Under a field robot's front beam, two range sensors look ahead. Each needs a housing. Datum: an M8 thread in the beam's underside, z up, y rearward.

- Sensor: 26 wide, 9 deep, 23 high, sealed to IP65. It looks forward through two 4 mm eyes at x = ±5, 16 above its base, and stands on the lid.
- Lid: closes the housing from below at z = −27. It has two 3.2 mm holes for 2.9 mm tapping screws at x = ±14, y = 11.
- Lead: 3 mm thick, leaves rearward at z = −18, and has a plug that won't pass a small hole.
- Fixing: one M8 button-head screw, head 14 across, tightened to 2 N m.
- The beam is 40 deep. A small camera may hang from the lid.
- Rain, dust, sun.
- 20 a year, no mould.

Twenty a year without a mould points to printing. Nylon powder needs no supports, so pockets can open from below and from the front in one piece.

The body is 38 x 40 x 27. The sensor's pocket leaves 0.25 on each side and a front wall of 2.25. A window 20 x 6 opens before the eyes; it needs no pane, since the sensor itself is sealed.

Behind the pocket, a 16 mm well takes the 14 mm screw head and leaves 4 of nylon under it. The lid then hides the screw. A slot 5 wide runs rearward from the pocket and is open below, so the lead is laid in with its plug on before the lid closes it.

Two 2.3 holes, 12 deep, take the lid's tapping screws behind the well.

The model, in build123d:

```python
"""Sensor housing."""

from typing import NamedTuple
from build123d import *

UP = (0, 0, 1)
DOWN = (0, 0, -1)
ON, UNDER = (Align.CENTER, Align.CENTER, Align.MIN), (Align.CENTER, Align.CENTER, Align.MAX)
PITCH = {3: 0.5, 4: 0.7, 5: 0.8, 6: 1.0, 8: 1.25, 12: 1.75}
CLEAR = {3: 3.4, 4: 4.5, 5: 5.5, 6: 6.6, 8: 9}


class Holes(NamedTuple):
    """Like holes: their mouths, the way these look, size and depth. A tapped hole stands at its major diameter."""
    at: list
    out: tuple
    d: float
    depth: float
    kind: str = "drill"
    blind: bool = False
    sink: float = 0
    fine: float = 0

    @property
    def pitch(self):
        return self.fine or PITCH[self.d]

    @property
    def core(self):
        return 6.8 if (self.d, self.pitch) == (8, 1.25) else round(self.d - self.pitch, 2)

    @property
    def drilled(self):
        return self.depth + (3 * self.pitch if self.kind == "tap" and self.blind else 0)


PLATE = 4
SENSOR_BOX = (38, 40, 27)
SENSOR_Y = -2
RANGE_SENSOR = (26, 9, 23)
RANGE_Y = -15
SENSOR_BOLTS = [(-14, 11), (14, 11)]
SENSOR_CABLE_Z = -18


def facing(at, out=UP, x=None):
    """A place whose z looks the given way."""
    return Location(Plane(at, x_dir=x, z_dir=out))


def drill(*sets):
    """Cuts sets of holes in the part that is being built."""
    for holes in sets:
        with Locations(*[facing(p, holes.out) for p in holes.at]):
            Cylinder(holes.d / 2, holes.depth, align=UNDER, mode=Mode.SUBTRACT)
            if holes.kind == "tap" and holes.blind:
                Cylinder(holes.core / 2, holes.drilled, align=UNDER, mode=Mode.SUBTRACT)
            if holes.sink:
                Cone(0, holes.sink / 2, holes.sink / 2, align=UNDER, mode=Mode.SUBTRACT)


def rod(d, z0, z1, at=(0, 0), mode=Mode.ADD):
    """An upright cylinder between two heights."""
    with Locations((*at, min(z0, z1))):
        Cylinder(d / 2, abs(z1 - z0), align=ON, mode=mode)


def block(x0, x1, y0, y1, z0, z1, mode=Mode.ADD):
    with Locations(((x0 + x1) / 2, (y0 + y1) / 2, (z0 + z1) / 2)):
        Box(abs(x1 - x0), abs(y1 - y0), abs(z1 - z0), mode=mode)


def outline(points, radius=0, plane=Plane.XY, holes=()):
    """A sketch through corners, rounded, with round holes (diameter, centres)."""
    if sum(a[0] * b[1] - a[1] * b[0] for a, b in zip(points, [*points[1:], points[0]])) < 0:
        points = points[::-1]
    with BuildSketch(plane) as sketch:
        Polygon(*points, align=None)
        if radius:
            fillet(sketch.vertices(), radius)
        for d, centres in holes:
            with Locations(*centres):
                Circle(d / 2, mode=Mode.SUBTRACT)
    return sketch.sketch


def oblong(w, h, radius, z=0, at=(0, 0), holes=()):
    return outline([(x, y) for x, y in ((at[0] + i * w / 2, at[1] + j * h / 2) for i, j in ((1, 1), (-1, 1), (-1, -1), (1, -1)))], radius, Plane.XY.offset(z), holes)


w, d, h = SENSOR_BOX
with BuildPart() as part:
    extrude(oblong(w, d, 3, -h, (0, SENSOR_Y)), h)
    extrude(oblong(RANGE_SENSOR[0] + 0.5, RANGE_SENSOR[1] + 0.5, 0.5, -h, (0, RANGE_Y)), RANGE_SENSOR[2] + 0.2, mode=Mode.SUBTRACT)
    block(-10, 10, SENSOR_Y - d / 2, RANGE_Y, -14, -8, Mode.SUBTRACT)
    rod(16, -h, -PLATE, mode=Mode.SUBTRACT)
    block(-2.5, 2.5, RANGE_Y, SENSOR_Y + d / 2, -h, SENSOR_CABLE_Z + 2.5, Mode.SUBTRACT)  # the lead is laid in before the lid goes on
    drill(Holes([(0, 0, 0)], UP, CLEAR[8], PLATE), Holes([(x, y, -h) for x, y in SENSOR_BOLTS], DOWN, 2.3, 12))

result = part.part
```
